- One at each end of a mower's sliding bumper bar: it limits the bar's forward position and passes end blows to the chassis.
- Datum: an upright axis through a 4.5 mm hole in the bar's lower wall.
- Inside the bar: 46 mm high; its front wall is 21 mm ahead. From 7 mm ahead, two ribs 3.6 mm apart stand just inboard of the axis.
- Chassis pin: upright, 5 mm across, at rest 13.5 mm outboard and 54 mm behind. It comes from above and ends 27 mm over the bar's floor.
- Chassis buttress: 79.5 mm behind.
- The bar moves back 20 mm, or turns 2.5 degrees about the far pin.
- Springs push the bar forward with 16 N in all at rest and 122 N after 20 mm; a blow brings 260 N.
- Grass, grit, water. 4,000 a year, half for each side.

The arm must stop on a pin, slide past it and take a blow in compression. Glass-filled nylon does all three, and moulding gives the slot free of charge.

It is symmetrical about its middle, with a screw hole from both faces, so one mould serves both sides: turn it over. It is 40 mm high. A 3 mm tongue reaches between the bar's ribs, so that one screw is enough to keep it from turning.

The slot starts 29 mm behind the axis and ends at 56.7, against the pin at rest. After 20 mm of travel the pin still has about 2 mm to spare in front. The slot widens from 10 to 13.5 mm to the rear, for when the bar turns.

The tail ends at 59.5 mm, so it meets the buttress after exactly 20 mm. An end blow has then turned the bar, so the tail lands on its outboard corner, 22 mm outboard of the screw. The wall outside the slot, 2.6 × 40 mm at its thinnest, takes nearly all of it: 260 N gives 2.5 MPa. The 260 N × 22 mm also turn the arm against the ribs: 286 N at the tongue's tip, 20 mm ahead, bend its root, 15.8 mm away, to about 100 MPa, as the draft thins its 38 mm height from 3 mm in the middle to 2.5 at the edges. Moist glass-filled nylon breaks at about 100 MPa, so the tongue is the weak spot and may break. It must become 4 mm thick in the middle, and the gap between the bar's ribs 4.6 mm: the same load then gives about 54 MPa. Pockets thin the front part to a 2.4 mm web.

The part in build123d (millimetres):

```python
"""Bumper arm. The origin is on the datum axis at the arm's mid-height; x runs outboard, y to the rear."""

import math
from build123d import *

DRAFT = 0.75
PIN_DRAFT = 0.55
PILOT = 3.3
ARM_HALF = 20
ARM_TAIL = 59.5
ARM_PLAN = [(-4.4, -20.2, 0), (-1.4, -20.2, 0), (-1.4, -4.4, 0), (5, -4.4, 4), (17.4, 12.4, 1), (16.6, 14, 0), (17.4, 16.5, 0), (19.4, 18, 1), (23, 34, 1), (21.3, 35.5, 0), (21.6, 38.5, 0), (23.7, 40, 1),
            (25, ARM_TAIL, 3), (5.7, ARM_TAIL, 6), (5.7, 17, 10), (-4.4, 2.6, 4)]
ARM_SLOT = [(8.5, 29, 2), (18.5, 29, 2), (18.8, 39, 0), (22, ARM_TAIL - 2.8, 2), (8.5, ARM_TAIL - 2.8, 2)]


def oblong(x0, x1, y0, y1, r=0):
    return [(x0, y0, r), (x1, y0, r), (x1, y1, r), (x0, y1, r)]


def bends_of(plan, inset=0.0):
    """Each corner (x, y, radius) of a plan that is drawn in by inset: its place, its radius, the ways in and out, and the angle between them."""
    points = [Vector(*corner[:2]) for corner in plan]
    way = math.copysign(1, sum(a.cross(b).Z for a, b in zip(points, points[1:] + points[:1])))
    for before, here, after, corner in zip(points[-1:] + points, points, points[1:] + points[:1], plan):
        u, v = (here - before).normalized(), (after - here).normalized()
        angle = math.atan2(u.cross(v).Z, u.dot(v))
        r = max(corner[2] - math.copysign(1, angle) * way * inset, 0.4) if corner[2:] and corner[2] else 0
        yield here + Vector(-u.Y - v.Y, u.X + v.X) * (way * inset / (1 + u.dot(v))), r, u, v, angle


def outline(plan, inset=0.0):
    """The face inside a plan."""
    turns = []
    for here, r, u, v, angle in bends_of(plan, inset):
        reach = r * math.tan(abs(angle) / 2)
        turns.append((here - u * reach, here + (v - u).normalized() * (r / math.cos(angle / 2) - r) if r else None, here + v * reach))
    edges = []
    for (start, middle, end), following in zip(turns, turns[1:] + turns[:1]):
        edges += [Edge.make_three_point_arc(start, middle, end)] if middle is not None else []
        edges.append(Edge.make_line(end, following[0]))
    return Face(Wire(edges))


def block(plan, z0, z1, inset=0.0, draft=DRAFT, on=Plane.XY):
    """A prism on a plan that narrows by its draft from z0 to z1; a negative draft widens it."""
    if not draft:
        return Solid.extrude(on.offset(z0) * outline(plan, inset), on.z_dir * (z1 - z0))
    drawn_in = inset + abs(z1 - z0) * math.tan(math.radians(draft))
    return Solid.make_loft([(on.offset(z) * outline(plan, i)).outer_wire() for z, i in ((z0, inset), (z1, drawn_in))], ruled=True)


def peg(d, z0, z1, draft=0.0, on=Plane.XY):
    """A round of diameter d at z0 that narrows by its draft toward z1."""
    base, length = Plane(on.offset(z0).origin, on.x_dir, on.z_dir * (z1 - z0)), abs(z1 - z0)
    return Solid.make_cone(d / 2, d / 2 - length * math.tan(math.radians(draft)), length, base) if draft else Solid.make_cylinder(d / 2, length, base)


def pad(*sizes, **more):
    add(block(*sizes, **more))


def pocket(*sizes, **more):
    add(block(*sizes, **more), mode=Mode.SUBTRACT)


def core(d, mouth, floor, on=Plane.XY):
    """A moulded hole that narrows from its mouth."""
    add(peg(d, mouth, floor, PIN_DRAFT, on), mode=Mode.SUBTRACT)


with BuildPart() as arm:
    for way in (1, -1):
        pad(ARM_PLAN, 0, way * ARM_HALF)
        pocket([(5.5, 1.1, 1), (13.6, 12, 4), (18, 26.5, 1), (8.5, 26.5, 1), (8.5, 16, 8), (1.6, 5.8, 1)], way * ARM_HALF, way * 1.2)
        pocket(ARM_SLOT, way * ARM_HALF, 0)
        pocket(oblong(-5, 0, -22, -5), way * (ARM_HALF - 1), way * ARM_HALF, draft=0)  # the tongue clears the bar's drafted walls
        core(PILOT, way * ARM_HALF, way * 1.2)

result = arm.part
```
